Cover one side of a robot's counterbalance cylinder against dust and knocks. It carries no load, and 400 are needed a year.

- Datum: the cylinder's swing axis on the rod's centre line; x along the rod, y outward, z up. A matching half meets this one at y = 0.
- A 70 mm neck leaves sideways along y at x = 0. Beside it a raw cast bearing lug stands 115 mm out at its foot. It leans away upward and runs on forward; when the rod dips, the cover's front comes down beside it, where it stands 117 mm out.
- The end block spans x = 365 to 440, and z = -135 to 60. The 40 mm rod leaves it forward.
- The 100 mm eye on the rod comes back as far as x = 577.
- A gas bottle underneath reaches y = 88 and z = -149.
- M6 threads face outward at (-120, 0), 69 mm out, and at (425, 8), 64 mm out (x, z). ABS spacers 16 mm across, 40 and 45 mm long, are cemented inside the cover and bear on these two faces.
- A filling valve at x = 402, z = -55 must stay in reach.
- The cover must come off upward with the cylinder in place.

Nothing loads this cover, but it is nearly 800 mm long. An injection mould of that size would not pay at 400 a year, so it is vacuum-formed from 5 mm ABS and trimmed on a router. Forming stretches the sheet about 1.7 times, from 0.22 to 0.37 m², which leaves a wall of about 3 mm.

Removal upward settles the openings. The underside is open to y = 94, which clears the gas bottle by 6 mm. A slot 76 mm wide runs down from the neck, and half of one 70 mm wide from the rod, so both pass as the cover lifts.

The side stands 112 mm out, inside the lug. The front wall ends at x = 575, 2 mm short of the eye's nearest position. Walls lean by 3 mm up to a crease at y = 62 and then slope in at 45°, with 9 mm edge radii, so the sheet leaves its mould. A raised bead, 2 mm high, stiffens the flat side. It reaches y = 114, which leaves 3 mm to the lug when the rod dips. A 4 mm bead would leave only 1 mm, and a raw casting can stray by more than that. A 44 mm window opens onto the filling valve.

The part in build123d (millimetres):

```python
"""Far balancer cover."""

import math
from build123d import *

X, Y, Z = Vector(1, 0, 0), Vector(0, 1, 0), Vector(0, 0, 1)
CLEARANCE = {3: 3.2, 4: 4.5, 5: 5.5, 6: 6.6, 8: 9, 10: 11, 12: 13.5, 16: 17.5, 20: 22, 24: 26}


def facing(at, out, x=None):
    """The plane at a point whose z points along out."""
    return Plane(origin=at, x_dir=x or (Z if abs(out.X) > 0.99 else X if abs(out.X) < 1e-6 else Y.cross(out)), z_dir=out)


NECK_D = 70
HEAD_X = (365, 440)
GALLERY_X = 402
GAUGE_Z = -55
COVER_SIDE = [(-205, -92), (60, -165), (490, -165), (575, -105), (575, 55), (485, 133), (40, 142), (-160, 134), (-220, 92)]
COVER_BEAD, COVER_BEAD_H = [(135, 48), (448, 48), (448, -86), (265, -86), (265, -98), (468, -98), (468, 68), (135, 68)], 2  # one strip: along the top, down the front and back along the bottom; its height leaves 3 to the cast lug
COVER_HALF_W, COVER_CREASE, COVER_DRAFT, COVER_T, COVER_EDGE_R, COVER_ROD_HOLE, COVER_NECK_HOLE, COVER_SEAM = 112, 62, 3, 3, 9, 70, NECK_D + 6, 0.8
COVER_MOUTH_X = (-160, 470)
COVER_MOUTH_W = 188
COVER_MOUTH_R = 12
COVER_SCREWS = [(-120, 0), (425, 8)]  # x, z


def peg(at, out, d, length, mode=Mode.ADD):
    """A cylinder from a point along out."""
    with Locations(facing(at, out)):
        Cylinder(d / 2, length, align=(Align.CENTER, Align.CENTER, Align.MIN), mode=mode)


def bore(at, out, d, depth, lead_in=0.0):
    """A flat-bottomed bore into a face that looks along out."""
    peg(at, -out, d, depth, Mode.SUBTRACT)
    if lead_in:
        with Locations(facing(at, -out)):
            Cone(d / 2 + lead_in, d / 2, lead_in, align=(Align.CENTER, Align.CENTER, Align.MIN), mode=Mode.SUBTRACT)


def outline(plane, points, radius=0.0):
    """A polygon, with rounded corners, as a sketch."""
    turn = sum(Vector(a).cross(Vector(b)).Z for a, b in zip(points, [*points[1:], points[0]]))
    with BuildSketch(plane) as sketch:
        Polygon(*(points if turn > 0 else points[::-1]), align=None)
        if radius:
            fillet(vertices(), radius)
    return sketch.sketch


def inset(points, by):
    """The corners of a polygon whose sides have all moved inward."""
    corners = [Vector(p) for p in points]
    sides = [b - a for a, b in zip(corners, [*corners[1:], corners[0]])]
    inward = math.copysign(by, sum(p.cross(run).Z for p, run in zip(corners, sides)) * by)
    normals = [Z.cross(run.normalized()) for run in sides]
    return [tuple(p + (a + b) * (inward / (1 + a.dot(b))))[:2] for p, a, b in zip(corners, [normals[-1], *normals], normals)]


def rounded_rectangle(plane, w, h, radius):
    with BuildSketch(plane) as sketch:
        RectangleRounded(w, h, radius)
    return sketch.sketch


def side(y):
    """The XZ plane at y; it looks along -y."""
    return Plane.XZ.offset(-y)


def cover_form(wall, way, skirt=0.0):
    """A balancer cover's faceted body, less a wall; way is 1 on the far side and -1 on the near one."""
    crease, top = COVER_CREASE - COVER_EDGE_R * math.tan(math.radians(22.5)), COVER_HALF_W - COVER_EDGE_R
    with BuildPart() as form:
        extrude(outline(side(-way * crease), COVER_SIDE), crease + top, Y * way)
        edge = [Vector(x, way * crease, z) for x, z in inset(COVER_SIDE, COVER_EDGE_R + COVER_DRAFT)]
        for a, b in zip(edge, [*edge[1:], edge[0]]):
            for slope in (COVER_DRAFT / crease, 1):
                split(bisect_by=Plane(a, z_dir=(b - a).normalized().cross(Y) - Y * (way * slope)))
        add(offset(form.part, COVER_EDGE_R - wall, kind=Kind.ARC, mode=Mode.PRIVATE), mode=Mode.REPLACE)
        split(bisect_by=facing(Y * (-way * skirt), Y * way))
        bead = outline(side(way * (COVER_HALF_W - wall)), inset(COVER_BEAD, wall / 2))
        extrude(bead, COVER_BEAD_H, Y * way, taper=45)
    return form.part


def cover_openings():
    """x, z and diameter: the screws, and the filling valve's window."""
    return [*[(x, z, CLEARANCE[6]) for x, z in COVER_SCREWS], (GALLERY_X, GAUGE_Z, 44)]


def cover_slot(at, out, width):
    """Runs from a point down past the cover's lower edge."""
    with BuildSketch(facing(at, out, -Z)) as sketch:
        SlotCenterPoint((85, 0), (0, 0), width)
    return sketch.sketch


def cover_mouth():
    x0, x1 = COVER_MOUTH_X
    return rounded_rectangle(Plane(((x0 + x1) / 2, 0, GAUGE_Z)), x1 - x0, COVER_MOUTH_W, COVER_MOUTH_R)


way = 1

with BuildPart() as cover:
    add(cover_form(0, way, -COVER_SEAM / 2))
    add(cover_form(COVER_T, way), mode=Mode.SUBTRACT)
    for x, z, d in cover_openings():
        bore((x, way * COVER_HALF_W, z), Y * way, d, 10)
    extrude(cover_mouth(), amount=-120, mode=Mode.SUBTRACT)
    extrude(cover_slot(Y * (way * COVER_CREASE), Y * way, COVER_NECK_HOLE), amount=60, mode=Mode.SUBTRACT)
    extrude(cover_slot(X * HEAD_X[1], X, COVER_ROD_HOLE), amount=150, mode=Mode.SUBTRACT)

result = cover.part
```
